- It locks an arm rest at the height the wearer picks. It stands still while a pawl travels round it with the rest.
- Datum: the shaft's axis; 0° is level forward, up is positive.
- Shaft: hexagon 13 across flats, corners turned to 14.6.
- Bush flanges, 24 mm across, face it on both sides, 6.0 mm apart; it must run free between them.
- Pawl nose: square, 1.7 wide, corners rounded to 0.4, tip at radius 32.8 when engaged. Beyond radius 36 the pawl widens.
- Catches from −70° to +50°, no more than 7.5° apart.
- A 6 mm stop pin sits in it at radius 26, at 170°, and sticks out on both sides.
- Torque: 40 N m in proof, in either direction.
- Greased, some damp. Weight counts, as it is worn. 1,200 a year.

Load comes from both directions, so the gaps have parallel walls: 2 mm wide for the 1.7 nose, and 2.6 deep from a rim at radius 35, which leaves 0.4 under its tip.

A pitch of 6° divides the 120° range into 21 catches. At 5° the teeth would thin to 1.05 mm at the rim; here they have 1.67.

The proof torque puts about 1,180 N on one tooth. Taken near the tip, that is 1,180 × 1.5 / (5.5 × 1.48² / 6) = 880 MPa at the root, so the steel is hardened 42CrMo4 and the gaps' inner corners are rounded to 0.8.

Only the toothed 134° is kept as a sector, with two 16 mm holes, and a 13 mm wide arm carries the stop pin in a press fit. The blank is laser cut; rim and gaps are milled, and the hexagon is broached. Both faces are ground to 5.5 mm, because the flanges run on them with 0.25 a side. Zinc flake resists damp.

The model, in FreeCAD:

```python
"""Ratchet wheel."""

import math
import FreeCAD as App
import Part
from FreeCAD import Vector

LOCK_RANGE = (-70, 50)  # upward from level: the lowest catch, where a rest is parked, and the highest
OVER_TRAVEL = 3  # the stops lie half a pitch past the last catches, so that the pawl can always swing out
LIFT_RANGE = (LOCK_RANGE[0] - OVER_TRAVEL, LOCK_RANGE[1] + OVER_TRAVEL)
TOOTH_PITCH, WHEEL_D, WHEEL_T, WHEEL_HUB = 6, 70, 5.5, 27  # both faces are ground, for the bushes' flanges run on them
GAP_W, GAP_DEPTH, GAP_R, TOOTH_R = 2, 2.6, 0.8, 0.3  # the gaps have parallel walls, and hold a rest against the arm and against its own spring
SECTOR_OVERRUN, SECTOR_CORNER = 7, 1.5  # degrees of plain rim past the last gaps
WHEEL_HEX = 13
HEX_FILLET = 0.5
WHEEL_HOLE = 16
WHEEL_HOLE_R = 20.5
WHEEL_HOLE_ANGLES = (-42, 22)
STOP_R = 26
STOP_PIN = 6
STOP_ARM = 13
PRESS = 0.02
HEX_PLAY = 0.1

Z = Vector(0, 0, 1)


def polar(radius, degrees):
    return Vector(radius * math.cos(math.radians(degrees)), radius * math.sin(math.radians(degrees)), 0)


WHEEL_PHASE = sum(LIFT_RANGE) / 2  # lift midway between the stops; the stop pin stands opposite
STOP_AT = polar(STOP_R, 180 + WHEEL_PHASE)
GAPS = range(LOCK_RANGE[0], LOCK_RANGE[1] + 1, TOOTH_PITCH)  # where their middles stand


def prism(wire, height):
    """A profile in the XY plane, extruded to half the height each way."""
    face = Part.Face(wire)
    face.translate(Vector(0, 0, -height / 2))
    return face.extrude(Vector(0, 0, height))


def upright_edges(shape):
    return [e for e in shape.Edges if e.BoundBox.ZLength > WHEEL_T / 2]


def toothed(blank, angles):
    """The blank with a square gap in its rim at each of these angles, and the teeth's corners rounded."""
    gap = Part.makeBox(2 * GAP_DEPTH, GAP_W, 2 * WHEEL_T, Vector(WHEEL_D / 2 - GAP_DEPTH, -GAP_W / 2, -WHEEL_T))
    gap = gap.makeFillet(GAP_R, upright_edges(gap))
    body = blank.cut([gap.rotated(Vector(0, 0, 0), Z, angle) for angle in angles])
    corners = [
        e for e in upright_edges(body)
        if abs(e.CenterOfMass.Length - WHEEL_D / 2) < 0.01
        and min((e.CenterOfMass - polar(WHEEL_D / 2, angle)).Length for angle in angles) < GAP_W / 2 + 0.01
    ]
    return body.makeFillet(TOOTH_R, corners)


def wheel_blank():
    """A sector for the teeth, and an arm for the stop pin."""
    start, end = GAPS[0] - SECTOR_OVERRUN, GAPS[-1] + SECTOR_OVERRUN
    first, middle, last = [polar(WHEEL_D / 2, angle) for angle in (start, (start + end) / 2, end)]
    sector = prism(Part.Wire([
        Part.Arc(first, middle, last).toShape(),
        Part.makeLine(last, Vector(0, 0, 0)),
        Part.makeLine(Vector(0, 0, 0), first),
    ]), WHEEL_T)
    sector = sector.makeFillet(SECTOR_CORNER, [e for e in upright_edges(sector) if e.CenterOfMass.Length > WHEEL_HUB])

    hub = Part.makeCylinder(WHEEL_HUB / 2, WHEEL_T, Vector(0, 0, -WHEEL_T / 2))

    r = STOP_ARM / 2
    arm = prism(Part.Wire([
        Part.makeLine(Vector(0, -r, 0), Vector(STOP_R, -r, 0)),
        Part.Arc(Vector(STOP_R, -r, 0), Vector(STOP_R + r, 0, 0), Vector(STOP_R, r, 0)).toShape(),
        Part.makeLine(Vector(STOP_R, r, 0), Vector(0, r, 0)),
        Part.makeLine(Vector(0, r, 0), Vector(0, -r, 0)),
    ]), WHEEL_T).rotated(Vector(0, 0, 0), Z, 180 + WHEEL_PHASE)

    blank = sector.fuse([hub, arm]).removeSplitter()
    return blank.makeFillet(3, [e for e in upright_edges(blank) if abs(e.CenterOfMass.Length - WHEEL_HUB / 2) < 0.01])


def hole(diameter, at):
    return Part.makeCylinder(diameter / 2, 2 * WHEEL_T, at - Z * WHEEL_T)


WHEEL_HOLES = [polar(WHEEL_HOLE_R, angle) for angle in WHEEL_HOLE_ANGLES]

hex_corner_r = (WHEEL_HEX + HEX_PLAY) / 2 / math.cos(math.radians(30))
hex_hole = prism(Part.makePolygon([polar(hex_corner_r, 60 * i) for i in range(6)] + [polar(hex_corner_r, 0)]), 2 * WHEEL_T)
hex_hole = hex_hole.makeFillet(HEX_FILLET, upright_edges(hex_hole))

holes = [hex_hole] + [hole(WHEEL_HOLE, at) for at in WHEEL_HOLES] + [hole(STOP_PIN - PRESS, STOP_AT)]
wheel = toothed(wheel_blank(), GAPS).cut(holes)

result = wheel
Part.show(result)
```
